Ten small geared drives point the antennas of each satellite, and this is the body that holds a drive's output bearing and gear in line and fixes them to the antenna's bracket; 350 a year. From the bearing's front face backward it takes a bonded bearing pair of 25 × 37 × 14 mm, right behind it a 37 mm encoder ring 5 mm long whose lead must leave toward the rear 29 mm from the axis, and at 32.8 mm a fixed gear ring, 50 mm across and 6 thick, with four M3 screws on a 44 mm circle; the motor's case centres on the rear half of that ring. The bracket has a 64 mm bore and four M4 threads on a 74 mm circle, the peak torque is 4.2 N m, and it all works in vacuum.

Bearing and gear ring must share one axis, so this is a turned part. 6061-T6 is ample: 4.2 N m on four M3 screws at 22 mm radius is 48 N each.

The bearing and encoder sit in one 37.03 mm bore, which leaves a thin gap for adhesive. A 2 mm lip in front stops the bearing. At the rear a recess of 50.04 mm, only 3 mm deep, centres half of the gear ring; the other half is left to centre the motor's case, so no extra spigot is needed.

Outside, the body is 63.94 mm and slides into the bracket's bore. An 84 × 5 mm flange in front takes the four M4 screws, so the whole drive can be drawn out forward.

The encoder's lead goes out through a 3.5 mm radial hole and back through a 3.2 mm hole in the wall, where it can't touch the gearing.

The model, in FreeCAD:

```python
"""Antenna drive housing."""

import math
import FreeCAD as App
import Part
from FreeCAD import Vector

# The sizes of the actuator
d = 64
flange = (84, 5)
pcd = 74
lip = 2
bearing = (25, 37, 14)
encoder = 5
ring = 1.8
flex_l = 18
spline_d = 50
spline_t = 6
spline_pcd = 44
spline_screw = 3
stator = (30, 52, 12)
sensor_way = 3.2

# The levels that follow from them. z = 0 is the housing's front face.
z_bearing = -lip - bearing[2]
z_encoder = z_bearing - encoder
z_flex = z_encoder - ring
z_gear = z_flex - flex_l
z_spline = z_gear + spline_t
z_split = z_gear + spline_t / 2

GLUE = 0.06
PLAY = 0.06
LEAD_IN = 0.4  # chamfer on the edges of turned pieces
PITCH = {2.5: 0.45, 3: 0.5, 4: 0.7, 5: 0.8, 6: 1, 8: 1.25, 10: 1.5, 12: 1.75, 16: 2}
CLEAR = {2.5: 2.9, 3: 3.4, 4: 4.5, 5: 5.5, 6: 6.6, 8: 9}
UP = Vector(0, 0, 1)
DOWN = Vector(0, 0, -1)
LEFT = Vector(-1, 0, 0)


def bolt_circle(pcd, z, count=4, start=45):
    angles = [math.radians(start + 360 * i / count) for i in range(count)]
    return [Vector(pcd / 2 * math.cos(t), pcd / 2 * math.sin(t), z) for t in angles]


def section(points, edge=LEAD_IN):
    """Half the section of a round piece from (diameter, z), with a lead-in chamfer on each outside corner."""
    points = [Vector(d / 2, 0, z) for d, z in points]
    sense = sum(a.cross(b).y for a, b in zip(points, points[1:] + points[:1]))
    broken = []
    for before, here, after in zip(points[-1:] + points, points, points[1:] + points[:1]):
        come, go = here - before, after - here
        shortest = min(come.Length, go.Length)
        come.normalize()
        go.normalize()
        sharp = come.cross(go).y * math.copysign(1, sense) > 0.9
        if sharp and shortest > 2.4 * edge:
            broken += [here - come * edge, here + go * edge]
        else:
            broken.append(here)
    return Part.Face(Part.makePolygon(broken + broken[:1]))


def drill(shape, spots, way, d, depth):
    for spot in spots:
        shape = shape.cut(Part.makeCylinder(d / 2, depth, spot, way))
    return shape


def tap(shape, spots, way, size, depth):
    """Blind threads, with the tap drill two pitches deeper."""
    shape = drill(shape, spots, way, size, depth)
    return drill(shape, spots, way, size - PITCH[size], depth + 2 * PITCH[size])


outer, body = bearing[1] + GLUE / 2, d - PLAY
profile = section([
    (outer - 3, 0), (flange[0], 0), (flange[0], -flange[1]), (body, -flange[1]),
    (body, z_split), (spline_d + 0.04, z_split), (spline_d + 0.04, z_spline), (outer + 0.5, z_spline),
    (outer + 0.5, z_encoder), (outer, z_encoder), (outer, -lip), (outer - 3, -lip),
])
piece = profile.revolve(Vector(0, 0, 0), UP, 360)

piece = drill(piece, bolt_circle(pcd, 0), DOWN, CLEAR[4], flange[1])
piece = tap(piece, bolt_circle(spline_pcd, z_spline), UP, spline_screw, 2 * spline_screw + 2)

# The encoder's lead runs back through the walls here.
z_sensor = z_encoder + encoder / 2
sensor_spot = Vector((stator[1] + d) / 4, 0, z_split)
piece = drill(piece, [Vector(d / 2, 0, z_sensor)], LEFT, sensor_way + 0.3, (d - outer) / 2 + 1)
piece = drill(piece, [sensor_spot], UP, sensor_way, z_sensor - z_split - 0.1 * sensor_way)

result = piece
Part.show(result)
```
